Background: this is the fixed bed of a dispensing robot's table axis; 300 are needed a year. It carries 11.5 kg of moving table and a belt pull of 125 N. Datum: motor axis at belt mid-height; x toward the idler, y across, mm.
- Motor hangs below, face at z −18: NEMA 23, pilot 38.1, M4 on 47.14 square.
- Two rails 415 long, 15 wide, at y ±30, centred on x 198, undersides at z −3; M3 every 40.
- Idler carriage slides at z −12 between y ±20; M4 at (443, ±13).
- Home sensor at z −12: M3 at (19.5, ±15.5); plug hole 12 at (35.5, 0).
- Cross members below, tops at z −18, centred on x 102 and 362: M5 at y ±50; 5 mm dowels at (114, −50), (90, 50).
- Deck plates, undersides at z −10, outside y ±41: M4 at y ±50, x −3, 127, 257, 437.
- End blocks 10 long, undersides at z −5, outer faces at x −33 and 467; M4 at y ±30.
- One M4 earth point.

Nearly every interface runs the full length at a constant height, which suits an extrusion. At 300 a year, 500 mm each, the 150 m of bar justifies a die. The material is 6063-T6.

The section is a 6 mm floor with a rib under each rail. Outside each rail a shoulder stands 2.5 mm above the seat, and the rail is pushed against it, which places it without a gauge. Flanges 8 mm thick reach out to y ±60 for the deck plates and the cross-member screws.

Rail seats, motor pilot, holes and threads are machined. The motor's M4 threads run up through the ribs, 15 mm deep at x 23.57; the two at x −23.57 come out in the step of the end block's seat and are 13 mm deep. Ribs and shoulders are cut down over the last 10 mm at each end to seat the end blocks.

With I of about 20,800 mm⁴, 113 N midway between the cross members bends the bed 0.03 mm, before the steel rails add their stiffness.

CAD program (build123d, mm):

```python
"""Y housing. Origin on the motor axis at the floor's top face, 12 mm below the brief's datum; x, y and z point the same way."""

import math
from collections import namedtuple
from build123d import *

PITCH = {3: 0.5, 4: 0.7, 5: 0.8, 6: 1.0}  # ISO metric coarse
DRILL_POINT = 118
LEAD_IN = 0.3
DOWEL_D = 5
PIN_GRIP = 0.03
BASE_H = 95
BASE_Z = 25
DECK_Z = BASE_Z + BASE_H
DECK_T = 5
CROSS_Y = (-150, 110)
DECK_SCREW_X, DECK_SCREW_Y = 50, (-225, -45, 85, 215)
Y_DOWELS = [(-DECK_SCREW_X, -12), (DECK_SCREW_X, 12)]  # square the Y housing on the rear cross member
EARTH_PAD = 12
EARTH_HOUSING = (212, 0)
FLOOR_T = 6
MOTOR_L = 56
MOTOR_BOLTS = 47.14
MOTOR_PILOT = 38.1
TEETH = 20
BELT_PITCH = 3
RAIL_V = 30
RAIL_W = 15
RAIL_PITCH = 40
RAIL_SEAT = 9
TROUGH = 20
SHOULDER_V = 41
SHOULDER_H = 11.5
SADDLE_L = 110
FORK_SLOTS = [(23, -13), (23, 13)]
SENSOR_BACK = 28.5
SENSOR_SCREW_V = 15.5
SENSOR_LEAD = 16
SENSOR_WAY = 12
Drive = namedtuple("Drive", "name frame belt home travel now rails start end motor_turn motor_l brake")
TABLE_Y = -131
Y_DRIVE = Drive("Y", Plane((0, 212, 113), (0, -1, 0), (0, 0, 1)), 900, 48, 300, 212 - TABLE_Y, (-1, 1), -33, 467, 0, MOTOR_L, False)
Y_COVER_W = 120
Y_DECK = DECK_Z - Y_DRIVE.frame.origin.Z
END_BLOCK = (10, 102, 25)
SIDES = {"+X": (1, 0, 0), "-X": (-1, 0, 0), "+Y": (0, 1, 0), "-Y": (0, -1, 0), "+Z": (0, 0, 1), "-Z": (0, 0, -1)}
HANGING = (Align.CENTER, Align.CENTER, Align.MAX)
HoleRow = namedtuple("HoleRow", "kind side mouths d depth through pitch")
HOLE_TABLE = []  # rows for drilled, tapped and reamed holes and bare pads, as in the hole table of a drawing; the motor's pilot bore has none


def spot(side, level, point):
    """A point on a face that looks toward side: level along that axis, point along the other two."""
    place = list(point)
    place.insert("XYZ".index(side[1]), level)
    return tuple(place)


def on_face(side, level, points):
    """Places on a face, each with its z axis out of the face."""
    return [Plane(spot(side, level, p), (0, 1, 0) if side[1] == "X" else (1, 0, 0), SIDES[side]).location for p in points]


def pair(x, y):
    return [(-x, y), (x, y)]


def about(size, centre=0):
    return centre - size / 2, centre + size / 2


def both_halves(half, centre=0):
    """Corners of a symmetric outline from those of its right half."""
    return [(centre + x, *rest) for x, *rest in half] + [(centre - x, *rest) for x, *rest in reversed(half)]


def outline(corners):
    """A sketch through corners (x, y) or (x, y, radius)."""
    points = [tuple(c[:2]) for c in corners]
    area = sum(a[0] * b[1] - a[1] * b[0] for a, b in zip(points, points[1:] + points[:1]))
    with BuildSketch() as sketch:
        Polygon(*(points if area > 0 else points[::-1]), align=None)
        for x, y, radius in (c for c in corners if len(c) == 3):
            fillet(sketch.vertices().sort_by_distance((x, y, 0))[0], radius)
    return sketch.sketch


def along(axis, sketch, span, mode=Mode.ADD):
    """Extrudes a sketch, drawn in the other two axes, over a span of this one."""
    start, length = min(span), abs(span[1] - span[0])
    plane = {"X": Plane.YZ.offset(start), "Y": Plane.XZ.offset(-start), "Z": Plane.XY.offset(start)}[axis]
    extrude(plane * sketch, length, SIDES["+" + axis], mode=mode)


def block(xs, ys, zs, mode=Mode.ADD):
    with Locations(tuple(sum(span) / 2 for span in (xs, ys, zs))):
        Box(*(abs(b - a) for a, b in (xs, ys, zs)), mode=mode)


def opening(side, level, points, d, depth):
    with Locations(*on_face(side, level, points)):
        Cylinder(d / 2, depth, align=HANGING, mode=Mode.SUBTRACT)


def point_length(d):
    return d / 2 / math.tan(math.radians(DRILL_POINT / 2))


def drill_cut(side, level, points, d, depth, through):
    opening(side, level, points, d, depth)
    if not through:
        with Locations(*[place * Pos(0, 0, -depth) for place in on_face(side, level, points)]):
            Cone(0, d / 2, point_length(d), align=HANGING, mode=Mode.SUBTRACT)


def lead_in(side, level, points, d):
    with Locations(*on_face(side, level, points)):
        Cone(d / 2, d / 2 + LEAD_IN, LEAD_IN, align=HANGING, mode=Mode.SUBTRACT)


def enter(kind, side, level, points, d, depth, through, pitch=0):
    HOLE_TABLE.append(HoleRow(kind, side, [spot(side, level, p) for p in points], d, depth, through, pitch))
    return HOLE_TABLE[-1]


def pilot(row):
    """Diameter and depth of the drill that goes before a tap or a reamer."""
    under, beyond = (row.pitch, 2.5 * row.pitch) if row.kind == "tap" else (0.5 if row.d > 13 else 0.2, 1)
    return round(row.d - under + 0.01, 1), row.depth + (0 if row.through else beyond)


def drilled(side, level, points, d, depth, through=True):
    enter("drill", side, level, points, d, depth, through)
    drill_cut(side, level, points, d, depth, through)


def tapped(side, level, points, m, depth, through=False, pitch=None):
    row = enter("tap", side, level, points, m, depth, through, pitch or PITCH[m])
    opening(side, level, points, m, depth)
    if not through:
        drill_cut(side, level, points, *pilot(row), False)


def reamed(side, level, points, d, depth, through=True):
    """A blind one has a flat floor."""
    row = enter("ream", side, level, points, d, depth, through)
    opening(side, level, points, d, depth)
    lead_in(side, level, points, d)
    if not through:
        opening(side, level, points, *pilot(row))
    return row


def earth_pads(side, level, points):
    """Spots left bare when the part is anodised; they are only listed, nothing is cut."""
    enter("pad", side, level, points, EARTH_PAD, 0, False)


def centres(drive):
    return (drive.belt - TEETH * BELT_PITCH) / 2


def middle(drive):
    return drive.home + drive.travel / 2


def rail_length(drive):
    return drive.travel + SADDLE_L + 5


def rail_stations(drive):
    count = int(rail_length(drive) // RAIL_PITCH) + 1
    return [(k - (count - 1) / 2) * RAIL_PITCH for k in range(count)]


def rail_holes(drive):
    return [(middle(drive) + u, side * RAIL_V) for side in drive.rails for u in rail_stations(drive)]


def fork_holes(drive):
    return [(centres(drive) + u, v) for u, v in FORK_SLOTS]


def sensor_holes(drive):
    return [(drive.home - SENSOR_BACK, v) for v in about(2 * SENSOR_SCREW_V)]


RAIL_RIB = [(TROUGH, 0), (TROUGH, RAIL_SEAT), (RAIL_V + RAIL_W / 2, RAIL_SEAT), (RAIL_V + RAIL_W / 2, SHOULDER_H)]


def drive_seats(drive):
    """The motor's pilot and threads, the threads of rails, idler carriage and home sensor, and the hole for the sensor's plug."""
    opening("+Z", 0, [(0, 0)], MOTOR_PILOT + 0.1, FLOOR_T)
    lead_in("-Z", -FLOOR_T, [(0, 0)], MOTOR_PILOT + 0.1)
    for side in (-1, 1):
        top = RAIL_SEAT if side in drive.rails else 0
        tapped("+Z", top, pair(MOTOR_BOLTS / 2, side * MOTOR_BOLTS / 2), 4, top + FLOOR_T, True)
    tapped("+Z", RAIL_SEAT, rail_holes(drive), 3, 7.5)
    tapped("+Z", 0, fork_holes(drive), 4, FLOOR_T, True)
    tapped("+Z", 0, sensor_holes(drive), 3, FLOOR_T, True)
    drilled("+Z", 0, [(drive.home - SENSOR_BACK + SENSOR_LEAD, 0)], SENSOR_WAY, FLOOR_T)


def y_section():
    ledge, edge = Y_DECK - DECK_T, Y_COVER_W / 2
    return outline(both_halves([*RAIL_RIB, (SHOULDER_V, SHOULDER_H, 1), (SHOULDER_V, ledge), (edge, ledge, 1), (edge, -FLOOR_T, 1)]))


def end_block_places():
    return Y_DRIVE.start + END_BLOCK[0] / 2, Y_DRIVE.end - END_BLOCK[0] / 2


ledge, origin = Y_DECK - DECK_T, Y_DRIVE.frame.origin.Y
with BuildPart() as housing:
    along("X", y_section(), (Y_DRIVE.start, Y_DRIVE.end))
    for u in end_block_places():
        block(about(END_BLOCK[0], u), about(Y_COVER_W), (Y_DECK, SHOULDER_H), Mode.SUBTRACT)
    drive_seats(Y_DRIVE)
    tapped("+Z", Y_DECK, [(u, v) for u in end_block_places() for v in (-RAIL_V, RAIL_V)], 4, Y_DECK + FLOOR_T, True)
    tapped("+Z", ledge, [(origin - y, v) for v in (-DECK_SCREW_X, DECK_SCREW_X) for y in DECK_SCREW_Y], 4, ledge + FLOOR_T, True)
    tapped("+Z", ledge, [(origin - y, v) for v in (-DECK_SCREW_X, DECK_SCREW_X) for y in CROSS_Y], 5, ledge + FLOOR_T, True)
    reamed("+Z", ledge, [(origin - CROSS_Y[1] - y, x) for x, y in Y_DOWELS], DOWEL_D - PIN_GRIP, ledge + FLOOR_T)
    drilled("+Z", 0, [EARTH_HOUSING], 4, FLOOR_T)
    earth_pads("-Z", -FLOOR_T, [EARTH_HOUSING])

result = housing.part
```
